- Encloses a Wi-Fi camera module under a toy drone's belly. Two pieces of this part, or a pair, make up the case.
- Datum: middle plane of the module's board, lens axis forward.
- Module: board 23.4 x 17.4 x 0.8 mm. Parts stand up to 2.7 mm above and below the middle plane. The 4.6 mm lens barrel ends 14.2 mm forward of the board's centre.
- Heat: 0.9 W, mostly from chips between 9 mm behind and 3 mm ahead of the centre.
- Lead: three 0.8 mm wires side by side, joined to the board's edge at one side, in the middle plane and 5 mm forward of centre. They get tugged.
- Mounting: two posts with 1.1 mm pilot holes for 1.4 x 6 mm screws, 12.6 mm to each side, tips 1 mm above the middle plane. Two rails, 1 mm wide and 6 mm to each side, bear on top at 4 mm above it.
- 200,000 pieces a year, at toy prices.

One tool is cheaper than two, so the case splits at the board's middle plane and the same ABS moulding, turned over, is its own partner. Every feature therefore has to work from both sides.

Each half is 26 x 20 x 4 mm with a 1.15 mm wall. That leaves 2.85 mm inside for parts 2.7 mm high, and its outer face just meets the rails. Four pads in each half clamp the board, so the module needs no screws.

The lens lies in a half-round notch at the front. A flat notch on each side gives the wires a gap of 0.7 mm when the halves meet. It pinches their 0.8 mm by only 0.1 mm, which doesn't hold them against a tug: a board 10% over its thickness keeps the halves 0.08 mm apart and takes most of that. As drawn, a tug reaches the joints on the board. Before the case is made, its assembly must gain a bead of hot-melt glue that binds the wires to the case's side over their first 3 mm outside the notch. The notch left over faces the board's edge, 0.2 mm behind the wall, and lets hardly any air through.

Four slots, 8 x 1.2 mm, open over the warm chips. An ear 1 mm thick on each side rests on a post, and one screw there closes the case and hangs it up.

The part in build123d (millimetres):

```python
"""Camera case. One half; the same moulding, turned over, is the other."""

import math
from build123d import *

THIN = 1
DRAFT = 1
PLAY = 0.1
SMALL_CLEAR = 1.6
CAMERA = (26, 20, 8)
CAMERA_ROUND = 4
CAMERA_WALL = 1.15
CAMERA_EAR_V = 12.6
CAMERA_EAR_W = 4.6
CAMERA_BOARD = (23.4, 17.4, 0.8)
CAMERA_LENS_D = 4.6
CAMERA_NOTCH, CAMERA_VENTS, CAMERA_VENT = (5, 3, 0.7), (-7.5, -4.5, -1.5, 1.5), (8, 1.2)  # x, width and height of the notch, half of the height in each half of the case; x of each slot; its size


def sloped(degrees, length):
    return math.tan(math.radians(degrees)) * abs(length)


def mirrored(a, b):
    return [(a, b), (a, -b)]


def bore(d, z0, z1, mode=Mode.SUBTRACT):
    with Locations((0, 0, (z0 + z1) / 2)):
        Cylinder(d / 2, abs(z1 - z0), mode=mode)


def block(xs, ys, zs, mode=Mode.ADD):
    with Locations(tuple(sum(span) / 2 for span in (xs, ys, zs))):
        Box(*(abs(b - a) for a, b in (xs, ys, zs)), mode=mode)


def drafted(sketch, tip_z, root_z, mode=Mode.ADD, draft=DRAFT):
    """A drafted extrusion along z of a sketch that is its size at the tip."""
    grown = sketch.face().outer_wire().offset_2d(sloped(draft, root_z - tip_z))
    root = Face(grown).moved(Location((0, 0, root_z)))
    root = root if root.normal_at().Z * (tip_z - root_z) > 0 else -root
    add(Solid.extrude_taper(root, (0, 0, tip_z - root_z), draft), mode=mode)


def rounded_plan(x, y, length, width, radius):
    with BuildSketch() as plan:
        with Locations((x, y)):
            SlotOverall(length, width) if 2 * radius >= width else RectangleRounded(length, width, radius)
    return plan.sketch


def camera_shell(inward):
    length, width, deep = CAMERA[0] - 2 * inward, CAMERA[1] - 2 * inward, CAMERA[2] / 2 - inward
    with BuildPart(mode=Mode.PRIVATE) as shell:
        drafted(rounded_plan(0, 0, length, width, CAMERA_ROUND - inward), deep, -bool(inward))
        fillet(shell.faces().sort_by(Axis.Z)[-1].edges(), 1.6 - inward)
    return shell.part


def camera_notches():
    """For the lens in front, and on each side for the lead, which the two halves pinch lightly; the spare notch stays empty."""
    with BuildPart(mode=Mode.PRIVATE) as notches:
        with Locations(Rot(0, 90, 0)):
            bore(CAMERA_LENS_D + PLAY, 0, CAMERA[0], Mode.ADD)
        with Locations((CAMERA_NOTCH[0], 0)):
            Box(CAMERA_NOTCH[1], 2 * CAMERA[1], CAMERA_NOTCH[2])
    return notches.part


with BuildPart() as case:
    add(camera_shell(0))
    with BuildSketch():
        SlotCenterToCenter(2 * CAMERA_EAR_V, CAMERA_EAR_W, rotation=90)
        with Locations(*mirrored(0, CAMERA_EAR_V)):
            Circle(SMALL_CLEAR / 2, mode=Mode.SUBTRACT)
    extrude(amount=THIN)
    add(camera_shell(CAMERA_WALL), mode=Mode.SUBTRACT)
    with GridLocations(CAMERA[0] / 2 + 3, CAMERA[1] - 3 * THIN, 2, 2):  # pads that hold the module's board between them
        block((-0.7, 0.7), (-1, 1), (CAMERA_BOARD[2] / 2, CAMERA[2] / 2 - 0.8))
    add(camera_notches(), mode=Mode.SUBTRACT)
    with BuildSketch():
        with Locations(*[(u, 0) for u in CAMERA_VENTS]):
            SlotOverall(*CAMERA_VENT, rotation=90)
    extrude(amount=CAMERA[2], mode=Mode.SUBTRACT)

result = case.part
```
